Sludge is raked out of our collector's sump through an opening in the 3 mm front wall. A 4 mm cover closes it over a rubber gasket. The wall is too thin to hold the cover's bolts, so it needs a backing on its inner face.

From the opening's centre:
- The opening is 730 wide and 326 high, with corners of 10 radius, and must stay clear.
- The cover has 24 holes for M8 bolts: at 57, 170, 283 and 384 to each side, 182 up and down; and at 384 to each side, 56 and 119 up and down. Bolts reach 8.9 past the wall's inner face.
- Inside, 435 is free to each side and 220 up and down.

With the inlet shut, 4.7 kPa presses the cover inward, and the opening's edge must carry it. The bolts are undone often, and oil is everywhere inside. Plan for 60 a year.

Twenty-four loose nuts inside a closed sump would be impossible to hold, so the backing itself is tapped. It is one frame, 806 x 398 x 8 mm, laser cut from S235, tapped M8, welded to the wall and powder coated with its threads plugged.

With 8 mm the thread is as long as the bolt is thick, and the bolts just pass through it. The window repeats the wall's 730 x 326, so no ledge catches the rake. That leaves a rim 36 wide above and below and 38 at the sides, with at least 17 from each bolt's centre to the outer edge.

The rim also stiffens the opening. Half the load on the window is 0.0047 x 163 = 0.77 N/mm on a long side, or 51 N m over 730. At the bolt holes nearest the middle, the rim alone sees about 167 N/mm², under the yield of 235, and the wall helps.

The model, in FreeCAD:

```python
"""Inspection frame. Stiffens the opening from inside and takes the cover's bolts"""

import FreeCAD as App
import Part
from FreeCAD import Vector

SIDES = (-1, 1)
COVER_BOLT, COVER_CORNER = 8, 4
PORT_CORNER = 10
BACKING_T = 8
INSPECTION_W = 806
INSPECTION_H = 398
PORT_W, PORT_H = 730, 326  # the wall's opening, which the frame's window repeats
INSPECTION_BOLTS = [(a * x, b * y) for a in SIDES for b in SIDES for x, y in ((57, 182), (170, 182), (283, 182), (384, 182), (384, 119), (384, 56))]


def holes_at(points, d, rise=0):
    return [(x, y + rise, d) for x, y in points]


def rounded_plate(x, y, width, height, radius, thickness):
    plate = Part.makeBox(width, height, thickness, Vector(x - width / 2, y - height / 2, 0))
    corners = [e for e in plate.Edges if e.BoundBox.ZLength > thickness / 2]
    return plate.makeFillet(radius, corners)


w = INSPECTION_W
h = INSPECTION_H
t = BACKING_T
holes = holes_at(INSPECTION_BOLTS, COVER_BOLT)
windows = [(0, 0, PORT_W, PORT_H, PORT_CORNER)]
corner = COVER_CORNER

blank = rounded_plate(0, 0, w, h, corner, t)
cutters = [Part.makeCylinder(d / 2, t, Vector(x, y, 0)) for x, y, d in holes]
for x, y, width, height, radius in windows:
    cutters.append(rounded_plate(x, y, width, height, radius, t))

result = blank.cut(cutters)
Part.show(result)
```
